Users load ground coffee and a paper filter into this part, slide it under a brewer's head, and empty it after each batch.

Datum: the plane on which it rests, and the brewing axis; x points to the user.

- Two rails support it from 77 mm each side of the axis outward. Their side walls are 88 mm from it.
- The head is 6 mm above the plane. Spray parts within 37 mm of the axis hang to 4 mm above it.
- The column's face, 105 mm behind the axis, is the stop that centres it.
- The vessel's rim may stand 104 mm below the plane.
- Water arrives at 0.5 L/min and up to 96 °C, 1.8 L in all. Coffee must leave on the axis.
- Weight in use: 10 N.
- Washed daily, gripped with one hand.
- 3,000 a year.

Hot coffee, daily washing and a shape with rim, handle and ribs all suit one injection moulding in polypropylene, with 2.4 mm walls except at the handle's sides.

The cone is 150 mm across at the rim, 116 mm at the foot and 74 mm deep, and holds a little under 1 L. Its slope frees it from the mould. The rim is 2.4 mm thick, which leaves 1.6 mm under the spray parts. It is 172 mm across its flats, so 9 mm rests on each rail with 2 mm of side play. A 40 mm wide tongue reaches back 104.9 mm and meets the column, which puts the drain on the axis.

Twelve ribs hold the paper off the floor so that coffee can run to the 5 mm hole. With 60 mm of liquid above it, that hole passes about 0.8 L/min, more than arrives.

The handle hangs from the rim to 80 mm below the plane and is hollow from behind. Halfway down, fingers have 33 mm behind it. Its side walls thin from 2.3 mm at the neck to 1 mm at 70 mm below the plane, and end square there, with their edges rounded by 0.4 mm. Carried on down the handle's rounded end, they would run out to a sharp edge near 75 mm, which moulds badly and lies under the fingers. The last 10 mm of the handle is its 2.4 mm front wall alone.

The model, in CadQuery:

```python
"""Basket."""

import cadquery as cq

COLUMN_X = 102
BREW_X = 309
RIM_T = 2.4
RIM_R = 92
RIM_HALF = 86
BASKET_R, BASKET_FOOT_R, BASKET_H, BASKET_WALL = 75, 58, 74, 2.4
HANDLE_FACE, HANDLE_R, HANDLE_W, HANDLE_NECK, HANDLE_BLEND = [(105, RIM_T), (109.5, -80)], 8, 22, 10, 1.5
SIDE_END, SIDE_EDGE = -70, 0.4  # the handle's side walls end above its rounded end, or they would run out to a sharp edge
TONGUE_L, TONGUE_W = BREW_X - 2 * COLUMN_X - 0.1, 40  # stops against the column

low, half = HANDLE_FACE[1][1], HANDLE_W / 2


def basket_cone(inset):
    slope = (BASKET_R - BASKET_FOOT_R) / BASKET_H
    foot = inset - BASKET_H
    return (
        cq.Workplane("XZ")
        .polyline([
            (0, foot),
            (BASKET_FOOT_R - inset * (1 - slope), foot),
            (BASKET_R - inset + slope * RIM_T, RIM_T),
            (0, RIM_T),
        ])
        .close()
        .revolve(360, (0, 0, 0), (0, 1, 0))
        .faces("<Z").edges().fillet(5 - inset)
    )


def behind_handle(inset, start, low):
    """All that lies under the rim's top and behind the handle's face."""
    (x0, z0), (x1, z1) = HANDLE_FACE
    return (
        cq.Workplane("XZ", origin=(0, half, 0))
        .polyline([
            (start, z0 - inset),
            (start, low),
            (x0 + (x1 - x0) * (low - z0) / (z1 - z0) - inset, low),
            (x0 - inset, z0 - inset),
        ])
        .close()
        .extrude(2 * half)
        .edges("|Y").edges(">Z").edges(">X").fillet(HANDLE_R - inset)
    )


front = (
    cq.Workplane("YZ")
    .polyline([(-half, RIM_T), (0.9 - half, low), (half - 0.9, low), (half, RIM_T)])
    .close()
    .extrude(2 * RIM_R)
    .edges("|X").edges("<Z").fillet(half - 1.5)
)
throat = (  # room for the fingers
    cq.Workplane("XZ", origin=(0, half, 0))
    .polyline([(0, -HANDLE_NECK), (0, low - 1), (104, low - 1), (RIM_R + 3, -HANDLE_NECK)])
    .close()
    .extrude(2 * half)
    .edges("|Y").edges(">Z").edges(">X").fillet(12)
)
handle = (
    behind_handle(0, BASKET_FOOT_R, low)
    .intersect(front)
    .edges(">X").fillet(HANDLE_BLEND)  # runs on round the face and the top
    .cut(throat)
)

# the handle is hollow from behind, between two side walls
channel = (
    cq.Workplane("YZ")
    .polyline([(2.6 - half, RIM_T), (1.7 - half, low - 1), (half - 1.7, low - 1), (half - 2.6, RIM_T)])
    .close()
    .extrude(2 * RIM_R)
)
sides = (
    handle.intersect(behind_handle(RIM_T - 0.4, 0, SIDE_END))  # 0.4 into the front wall, to join it
    .cut(channel)
    .faces("<Z").edges("|X or <X").fillet(SIDE_EDGE)
)

tongue = (
    cq.Workplane("XY")
    .center(-TONGUE_L / 2, 0)
    .rect(TONGUE_L, TONGUE_W)
    .extrude(RIM_T)
    .edges("|Z").fillet(10)
)
rim = (
    cq.Workplane("XY")
    .circle(RIM_R)
    .extrude(RIM_T)
    .intersect(cq.Workplane("XY").rect(2 * RIM_R, 2 * RIM_HALF).extrude(RIM_T))
    .union(tongue)
)

# ribs keep the paper off the floor
ribs = (
    cq.Workplane("XY", origin=(0, 0, BASKET_WALL - BASKET_H))
    .polarArray(30, 0, 360, 12)
    .rect(40, 1.2)
    .extrude(2.5)
)

basket = (
    handle.cut(behind_handle(RIM_T, 0, low - 1))
    .union(sides)
    .union(basket_cone(0))
    .union(rim)
    .cut(basket_cone(BASKET_WALL))
    .union(ribs)
    .cut(cq.Workplane("XY", origin=(0, 0, -BASKET_H)).cylinder(3 * BASKET_WALL, 5 / 2))
)

result = basket
```
